On the turning shaft of a three-phase 10 kV switch, the blades of neighbouring phases have to be kept apart. This part sits on the shaft between them.

- The shaft is insulating, 20 mm square, with corners rounded to 3 mm. It drives the blades itself.
- With the blades centred on their fixed contacts, their facing sides are 64 mm apart.
- The blades must stay free to shift a few tenths of a millimetre along the shaft and settle on those contacts.
- A clamping spring on one of the blades comes within 17 mm of the shaft's axis. The spring, its nut and its pin are metal and live with that blade, and reach 30 mm from it towards the next phase. There the head of the next pin stands 2 mm out to face them.
- Between phases the insulation must withstand a 75 kV impulse.
- The shaft snaps through a quarter turn at each operation.
- All of it is immersed in mineral oil at up to about 96 °C.
- Two go into each switch, which makes 400 a year.

This is a spacer that also bridges two phases, so it has to be an insulator that hot oil does not attack. Filament-wound glass epoxy tube does both and only needs sawing to length.

The square shaft turns the blades, so the sleeve transmits no torque and can be round inside. The shaft measures 25.8 mm across its rounded corners; a 26 mm bore slides over them and stays centred.

Outside it is 32 mm. That gives a 3 mm wall to bear on the blades and stays 1 mm clear of the clamping spring at 17 mm from the axis.

The length is 63.5 mm in a space of 64. The 0.5 mm of play lets the blades find their own place on the contacts; a tight sleeve would push them against one side. A 75 kV impulse does not spread over that whole length, because the live spring and pin run close beside the sleeve. Between the pins of two phases 64 - 30 - 2 = 32 mm is left, which gives a mean of 75/32 = 2.3 kV/mm, to be proved in the impulse test.

The part in OpenSCAD (millimetres):

```openscad
// Phase sleeve.

$fn = 96;

DECK_PITCH = 80;
CONTACT_T = 6;
BLADE_T = 5;
SLEEVE_D = 32;
SLEEVE_FLOAT = 0.5;
BAR_BORE = 26;

eps = 0.01;

outside = SLEEVE_D;
bore = BAR_BORE;
length = DECK_PITCH - CONTACT_T - 2 * BLADE_T - SLEEVE_FLOAT;

difference() {
    cylinder(d = outside, h = length);
    translate([0, 0, -eps])
        cylinder(d = bore, h = length + 2 * eps);
}
```
